A bench hardness gauge has a thread at its top for a test stand. When the gauge is used by hand, this part covers the thread and the calibration screw inside it. Heights run from the stem's shoulder.

- The shoulder is 8 mm in diameter. Above it stands a 4 mm spigot with an M7 x 0.5 external thread, whose first 1.1 mm is a relief.
- The calibration screw ends level with the spigot and may stand up to 1 mm above it.
- Users take the part off and refit it with dry or talc-covered fingers, without tools.
- A palm may press on it with 12.5 N.
- The gauge is laid on its back with this axis 8 mm above the table.
- It may stand up to 12 mm above the shoulder.
- 3,000 are needed a year.

Fingers need grip and the palm needs a smooth top, so the cap is a knurled disc with a dome. It is 15.5 mm in diameter, which clears the table by 0.25 mm, and 5 mm high under a 1.5 mm dome. The 36 straight vees are about 0.4 mm deep.

I turn it from straight-knurled brass rod, which cuts a clean fine thread, and chrome it against sweat with the thread masked.

The thread is 4.5 mm deep, longer than the spigot, so the cap seats on the shoulder. A palm's 12.5 N there acts on a ring from 7 to 8 mm in diameter, about 1 MPa. The plain bore goes on to 5.3 mm and leaves 1.3 mm above the spigot for the calibration screw. The roof is still 1.2 mm thick at its middle.

The model, in FreeCAD:

```python
"""Cap."""

from math import atan2, cos, degrees, pi, radians, sin

import FreeCAD as App
import Part
from FreeCAD import Vector

EDGE = 0.2
KNURL_SHARE = 0.3
OVER = 0.1  # a turned outline runs out beyond the crests of knurled stock
CAP_D = 15.5
CAP_H = 5
CAP_TEETH = 36
STAND_D = 7
STAND_PITCH = 0.5
CAP_CROWN, CAP_TAP, CAP_BORE_L = 1.5, 4.5, 5.3


def polar(r, angle):
    return Vector(r * cos(radians(angle)), r * sin(radians(angle)), 0)


def turned(*corners):
    """A body of revolution about z, from the (diameter, z) corners of its section."""
    points = [Vector(d / 2, 0, z) for d, z in corners]
    section = Part.Face(Part.makePolygon(points + points[:1]))
    return section.revolve(Vector(0, 0, 0), Vector(0, 0, 1), 360)


def crown(d, height, z):
    """A domed end, standing on z."""
    radius = (d ** 2 / 4 + height ** 2) / (2 * height)
    rim = 90 - 2 * degrees(atan2(height, d / 2))  # latitude of the dome's foot
    return Part.makeSphere(radius, Vector(0, 0, z + height - radius), Vector(0, 0, 1), rim, 90, 360)


def knurl_corners(d, teeth):
    """The outline of a straight knurl: square vees between flat lands."""
    step = 360 / teeth
    root = d / 2 - KNURL_SHARE * pi * d / teeth
    return [polar(r, (k + side * KNURL_SHARE) * step) for k in range(teeth) for r, side in ((d / 2, -1), (root, 0), (d / 2, 1))]


def knurl(d, teeth, height):
    """A length of straight-knurled stock."""
    corners = knurl_corners(d, teeth)
    return Part.Face(Part.makePolygon(corners + corners[:1])).extrude(Vector(0, 0, height))


core = STAND_D - STAND_PITCH
cap = turned((0, 0), (CAP_D - 4 * EDGE, 0), (CAP_D + OVER, 2 * EDGE + OVER / 2), (CAP_D + OVER, CAP_H), (0, CAP_H))
cap = cap.fuse(crown(CAP_D + OVER, CAP_CROWN, CAP_H)).removeSplitter()
cap = cap.common(knurl(CAP_D, CAP_TEETH, CAP_H + CAP_CROWN + OVER))
cap = cap.cut(turned((0, 0), (STAND_D, 0), (STAND_D, CAP_TAP), (core, CAP_TAP), (core, CAP_BORE_L), (0, CAP_BORE_L)))

result = cap.removeSplitter()
Part.show(result)
```
